This rail carries one side of a 2.5-inch drive in a server tray and slides in a bay 17.0 mm high that leaves 4.3 mm beside the drive-side face. Taking that face, mid-height and the back of the tray's plastic front as datums, M3 countersunk screws with 4.3 mm heads sit 4.6 mm up at 14.4, 28.9, 91.0 and 105.5 mm, must be flush and may enter the drive by 3 mm of their 3.5 mm length; the cross plate's tab lies on the face with 1.4 mm holes 2.85 mm back and 4.6 mm above and below centre, the plastic's shoulder is 10.3 mm ahead, and the bay's stop is 119.5 mm back. Outside the rail runs a clear light guide 1.7 mm thick, which the rail must hold along its length. Its two bars lie between 5.5 mm below and 1.0 mm above centre, and rise by 2.25 mm from 11 mm back to 7 mm ahead; posts 14.2 mm high tie them at 42 and 98 mm; 200,000 rails are needed a year.

I use a shallow channel in 0.8 mm DC01 steel, made in a progressive die and zinc plated with the welded frame. The web lies against the drive, and the flanges turn outward to run in the bay. It is 16.6 mm high and 3.8 mm deep.

With 0.8 mm of web, the screws enter the drive by 2.7 mm. The countersinks open to 4.5 mm, which seats the heads flush.

Two half-sheared studs, 1.3 mm across, fit the cross plate's holes and locate the rail for welding. A 3 mm hole near the front takes the welding jig.

The light guide runs between the flanges, whose 15.0 mm of room leaves its posts 0.4 mm above and below. Two lips, 6 mm wide, are bent up from the lower flange in front of it; in the blank they reach about 7 mm past the flange's edge. They stand 1.9 mm off the web, so the guide slides in with 0.2 mm of play.

Over the last 3.5 mm the flanges bend in by 20°. The tip is then about 14 mm high and finds the bay easily.

The part in CadQuery (millimetres):

```python
"""Right rail."""

import math
import cadquery as cq

HALF = 8.3  # half the height of rails and bezel, which enclose the cross plate's gussets, folded back under the drive, and an SFF-8201 drive 15 high
SHEET_T, SHEET_R = 0.8, 0.4
CORNER = SHEET_T + SHEET_R
FLAT = HALF - CORNER  # half the height of a rail's flat web
RAIL_END = 119.5
LEFT, RIGHT = -1, 1
SHOULDER = {LEFT: -4.5, RIGHT: -10.3}  # where the bezel steps out ahead of each rail
RAIL_FRONT = {side: y + 0.2 for side, y in SHOULDER.items()}
FLANGE = {LEFT: 2.8, RIGHT: 3.8}
LEAD_IN, LEAD_ANGLE, LEAD_DEPTH, RELIEF = 3.5, 20, 0.5, 0.9  # the flanges' tips are bent in and tapered, to find the bay's guides
LEAD_Y, LEAD_DROP = RAIL_END - LEAD_IN, LEAD_IN * math.tan(math.radians(LEAD_ANGLE))
LEAD_ROOT = LEAD_Y - RELIEF
DRIVE_H, DRIVE_HOLES = 15, (14, 90.6)  # SFF-8201: greatest height; M3 side holes, from the connector end
INTERPOSER = 14.5  # a SATA drive sits this much further forward
HOLE_YS = [RAIL_END - y - shift for y in DRIVE_HOLES for shift in (0, INTERPOSER)]
HOLE_Z = SHEET_T + 0.1 - HALF + DRIVE_H - 3  # SFF-8201: 3 from the drive's base, which faces up; its cover clears the cross plate's gussets, as thick as the rail, by 0.1
HOLE_D, SINK_D = 3.35, 4.5
SLOT_Y, SLOT_L, SLOT_W = 113, 6, 1.2
JIG_Y, JIG_D = 7, 3  # locates the rail while it is welded
LIP_YS, LIP_W, LIP_X, LIP_TOP = (42, 98), 6, 2.7, 0.5  # lips that keep the light pipe in the right rail
LIP_ROOT = LIP_X - SHEET_R - SHEET_T / 2
STUD_Y, STUD_Z, STUD_D, STUD_H = 2.85, 4.6, 1.3, 0.4  # half-sheared studs of the rails, in holes of the tabs

side = RIGHT

front, flange, mid = RAIL_FRONT[side], FLANGE[side], SHEET_T / 2

# the channel: web and flanges
inside = (
    cq.Workplane("XZ", origin=(0, LEAD_ROOT, 0))
    .moveTo((SHEET_T + flange) / 2, 0)
    .rect(flange - SHEET_T, 2 * (HALF - SHEET_T))
    .extrude(LEAD_ROOT - front)
    .edges("|Y and <X")
    .fillet(SHEET_R)
)
rail = (
    cq.Workplane("XZ", origin=(0, LEAD_ROOT, 0))
    .moveTo(flange / 2, 0)
    .rect(flange, 2 * HALF)
    .extrude(LEAD_ROOT - front)
    .edges("|Y and <X")
    .fillet(CORNER)
    .cut(inside)
)

# the web's nose
nose = (
    cq.Workplane("YZ")
    .polyline([
        (LEAD_ROOT, -FLAT),
        (LEAD_Y, -FLAT),
        (RAIL_END, LEAD_DROP - FLAT),
        (RAIL_END, FLAT - LEAD_DROP),
        (LEAD_Y, FLAT),
        (LEAD_ROOT, FLAT),
    ])
    .close()
    .extrude(SHEET_T)
)
rail = rail.union(nose)

# the flanges' tips
miter = mid * math.tan(math.radians(LEAD_ANGLE / 2))
end_y, end_z = mid * math.sin(math.radians(LEAD_ANGLE)), mid * math.cos(math.radians(LEAD_ANGLE))
tip_z = HALF - mid - LEAD_DROP
tip = (
    cq.Workplane("YZ", origin=(CORNER, 0, 0))
    .polyline([
        (LEAD_ROOT, HALF),
        (LEAD_Y + miter, HALF),
        (RAIL_END + end_y, tip_z + end_z),
        (RAIL_END - end_y, tip_z - end_z),
        (LEAD_Y - miter, HALF - SHEET_T),
        (LEAD_ROOT, HALF - SHEET_T),
    ])
    .close()
    .extrude(flange - CORNER)
    .edges("|X")
    .edges(cq.selectors.NearestToPointSelector((CORNER, LEAD_Y + miter, HALF)))
    .fillet(CORNER)
    .edges("|X")
    .edges(cq.selectors.NearestToPointSelector((CORNER, LEAD_Y - miter, HALF - SHEET_T)))
    .fillet(SHEET_R)
)
rail = rail.union(tip).union(tip.mirror("XY"))
taper = (
    cq.Workplane("XY")
    .polyline([
        (flange, LEAD_Y),
        (flange + LEAD_DEPTH, RAIL_END + LEAD_IN),
        (flange - 2 * LEAD_DEPTH, RAIL_END + LEAD_IN),
    ])
    .close()
    .extrude(HALF, both=True)
)
rail = rail.cut(taper)

# holes in the web
openings = (
    cq.Workplane("YZ")
    .moveTo(JIG_Y, 0)
    .circle(JIG_D / 2)
    .moveTo(SLOT_Y, HOLE_Z)
    .slot2D(SLOT_L, SLOT_W)
    .extrude(SHEET_T)
)
rail = (
    rail.cut(openings)
    .copyWorkplane(cq.Workplane("YZ", origin=(SHEET_T, 0, 0)))
    .pushPoints([(y, HOLE_Z) for y in HOLE_YS])
    .cskHole(HOLE_D, SINK_D, 90, depth=SHEET_T)
)

# studs and their pits
studs = (
    cq.Workplane("YZ")
    .pushPoints([(STUD_Y, -STUD_Z), (STUD_Y, STUD_Z)])
    .circle(STUD_D / 2)
    .extrude(-STUD_H)
)
rail = rail.union(studs).cut(studs.translate((SHEET_T, 0, 0)))

# lips, bent up out of the lower flange
for y in LIP_YS:
    gap = cq.Workplane(origin=(LIP_ROOT, y - LIP_W / 2 - RELIEF, -HALF)).box(
        flange, LIP_W + 2 * RELIEF, SHEET_T, centered=False
    )
    inside = (
        cq.Workplane(origin=(LIP_ROOT, y - LIP_W / 2, SHEET_T - HALF))
        .box(LIP_X - LIP_ROOT, LIP_W, LIP_TOP + HALF - SHEET_T, centered=False)
        .edges("|Y and >X and <Z")
        .fillet(SHEET_R)
    )
    lip = (
        cq.Workplane(origin=(LIP_ROOT, y - LIP_W / 2, -HALF))
        .box(LIP_X + SHEET_T - LIP_ROOT, LIP_W, LIP_TOP + HALF, centered=False)
        .edges("|Y and >X and <Z")
        .fillet(CORNER)
        .cut(inside)
    )
    rail = rail.cut(gap).union(lip)

result = rail
```
